This part carries the sockets behind a robot's base and closes the underside of their box; 400 a year, in dust and spatter. Positions are from the robot's centre line and the floor. It screws to M5 posts at ±83 mm, heights 68 and 142, that end 85 mm behind the base. It takes a power socket (opening 36 by 62, body 43 by 93 mm, four M4 screws 32 by 83 mm apart), two M20 sockets with 25 mm collars and 24 mm nuts, an M12 gas union, an M4 earth stud, and a 66 by 124 mm circuit board on M3 points 57 by 115 mm apart. A lid with inner faces at ±94.5 mm and height 176.5 goes over it, on M4 screws at ±86 mm, heights 49 and 161. Foam 3 mm thick, pressed to 2 mm, seals it to lid and base. Users pull hard on the plugs.

One sheet can be both the socket wall and the floor of the box, with a single bend and no joint at the bottom. It is 2 mm DC01, laser-cut because of its many openings, then bent and powder coated. The bent floor also stiffens the wall's lower edge against the plugs.

The foam sets the outline. The wall is 185 mm wide and ends at height 174.5, 2 mm inside the lid, and the floor stops 2 mm short of the base.

The layout keeps three columns. The board hangs on one side, its edge 11 mm from the centre line. The round sockets, union and earth stud stand in a row 8 mm to the other side, where the nuts clear the board by 5 mm. The power socket sits at 50 mm, 8 mm from the nearest collar.

A 2 mm sheet is too thin for good M4 threads, so nuts, standoffs and stud are self-clinching parts, and the sheet has only their plain holes.

CAD program (build123d, mm):

```python
"""Connector plate."""

from build123d import *

SIDES = (-1, 1)
CLEARANCE = {3: 3.4, 4: 4.5, 5: 5.5, 6: 6.6, 8: 9, 10: 11, 12: 13.5, 16: 18}
BLOCK_BACK = -165
BOX_BACK = -250
BOX_HALF = 96
BOX_BOTTOM = 36
BOX_TOP = 178
BOX_SHEET = 2
LID_SHEET = 1.5
FOAM_GAP = 2
PLATE_HALF, PLATE_TOP, BOX_FRONT = BOX_HALF - LID_SHEET - FOAM_GAP, BOX_TOP - LID_SHEET - FOAM_GAP, BLOCK_BACK - FOAM_GAP
BOX_POSTS = [(side * 83, z) for side in SIDES for z in (68, 142)]
LID_SCREWS = [(side * 86, z) for side in SIDES for z in (49, 161)]
POWER_SOCKET, POWER_CUTOUT, POWER_SCREWS = (50, 107), (36, 62), (32, 83)  # heavy-duty housing size 10B
SIGNAL_SOCKET, FEEDER_SOCKET, GAS_UNION, EARTH_STUD = (8, 152), (8, 112), (8, 80), (8, 55)
ROUND_SOCKET_THREAD = 20
UNION_THREAD = 12
CLINCH_NUT, CLINCH_STANDOFF, CLINCH_STUD = ((5.4, 0.9), (7.9, 2)), 4.2, (4, 10)  # M4: shank and body; M3; M4
BOARD_CENTRE = (-44, 108)
BOARD_HOLES = [(a * 28.5, b * 57.5) for a in SIDES for b in SIDES]


def outline(points, radius=0):
    """A closed outline; a third number rounds that corner, radius all the others."""
    with BuildSketch() as sketch:
        corners = [p[:2] for p in points]
        turn = sum(a[0] * b[1] - a[1] * b[0] for a, b in zip(corners, corners[1:] + corners[:1]))
        Polygon(*(corners if turn > 0 else corners[::-1]), align=None)
        for p in points:
            if size := p[2] if len(p) > 2 else radius:
                fillet(sketch.vertices().sort_by_distance((*p[:2], 0))[0], size)
    return sketch.sketch


def discs(radius, *centres):
    with BuildSketch() as sketch:
        with Locations(*centres or [(0, 0)]):
            Circle(radius)
    return sketch.sketch


def prism(sketch, start, end, on=Plane.XY):
    with BuildPart() as part:
        extrude(on.offset(start) * sketch, end - start, dir=on.z_dir)
    return part.part


def across(sketch, y0, y1):
    """A sketch in x and z, extruded from y0 to y1."""
    return prism(sketch, -y0, -y1, Plane.XZ)


def cut(*solids):
    for solid in solids:
        add(solid, mode=Mode.SUBTRACT)


POWER_SCREW_POINTS = [(POWER_SOCKET[0] + a * POWER_SCREWS[0] / 2, POWER_SOCKET[1] + b * POWER_SCREWS[1] / 2) for a in SIDES for b in SIDES]
BOARD_POINTS = [(BOARD_CENTRE[0] + u, BOARD_CENTRE[1] + v) for u, v in BOARD_HOLES]


def connector_cutouts():
    """In y and z."""
    with BuildSketch() as cutouts:
        with Locations(POWER_SOCKET):
            RectangleRounded(*POWER_CUTOUT, 2)
        add(discs(ROUND_SOCKET_THREAD / 2 + 0.15, SIGNAL_SOCKET, FEEDER_SOCKET))
        add(discs(UNION_THREAD / 2 + 0.15, GAS_UNION))
        add(discs(CLEARANCE[5] / 2, *BOX_POSTS))
        add(discs(CLINCH_NUT[0][0] / 2, *LID_SCREWS, *POWER_SCREW_POINTS))
        add(discs(CLINCH_STANDOFF / 2, *BOARD_POINTS))
        add(discs(CLINCH_STUD[0] / 2, EARTH_STUD))
    return cutouts.sketch


outer, floor = BOX_BACK - BOX_SHEET, BOX_BOTTOM + BOX_SHEET
with BuildPart() as plate:
    add(across(outline([(outer, PLATE_TOP), (outer, BOX_BOTTOM, 2 * BOX_SHEET), (BOX_FRONT, BOX_BOTTOM), (BOX_FRONT, floor), (BOX_BACK, floor, BOX_SHEET), (BOX_BACK, PLATE_TOP)]), -PLATE_HALF, PLATE_HALF))
    cut(prism(connector_cutouts(), outer, BOX_BACK, Plane.YZ))

result = plate.part
```
